A focusing carriage slides 12 mm on two parallel hardened steel pins, 5.98 mm in diameter and 64 mm apart; a long round bush on the first pin guides it, and this bush on the second only has to keep it from turning. It sits in a 10.4 mm hole, 15 mm deep and open at both ends, in a plastic wall whose outer face is the datum, and a washer on the carriage comes as close as 3 mm to that face. The pins' spacing can be some tenths of a millimetre out and the second pin slightly tilted, yet nothing may jam; the side load is 2.2 N at most, the motion 0.35 mm/s. The 50 a year work outdoors in dew.

A second round bush would fight the first over every error in spacing. So this one has a slot, 7.4 mm long and 6.04 mm wide, pointing at the first pin. The pin can move 0.7 mm either way along it, but only 0.06 mm across. Over 64 mm that lets the carriage turn by 0.05°.

Tilt is the other way to jam. The slot is therefore only 3 mm deep, at the end toward the carriage; the other 13 mm are bored out to 7.6 mm. In so short a land the pin may lean about 1°.

With 2.2 N and slow motion, wear is slight. Brass runs well on hardened steel and doesn't rust.

The outside is 10 mm in diameter and 16 mm long, so it stands 1 mm out of the wall. The 0.4 mm of play in the hole is for glue, which sets while the bush sits on its pin. The bush is turned and drilled from bar, then the slot is milled.

The part in CadQuery (millimetres):

```python
"""Slotted bush. Its slot points at the round bush, along x.

z = 0 is its inner end, 15 mm inside the wall's outer face; z runs toward the carriage.
"""

import cadquery as cq

EDGE = 0.4
BUSH_D = 10
BUSH_L = 16
BUSH_SLOT, BUSH_LAND, BUSH_RELIEF = (7.4, 6.04), 3, 7.6  # the second guide only keeps the carriage from turning

bush = (
    cq.Workplane("XY")
    .circle(BUSH_D / 2)
    .extrude(BUSH_L)
    .faces(">Z")
    .edges()
    .chamfer(EDGE)
    .faces("<Z")
    .workplane()
    .hole(BUSH_RELIEF, BUSH_L - BUSH_LAND)
    .faces(">Z")
    .workplane()
    .slot2D(*BUSH_SLOT)
    .cutThruAll()
)

result = bush
```
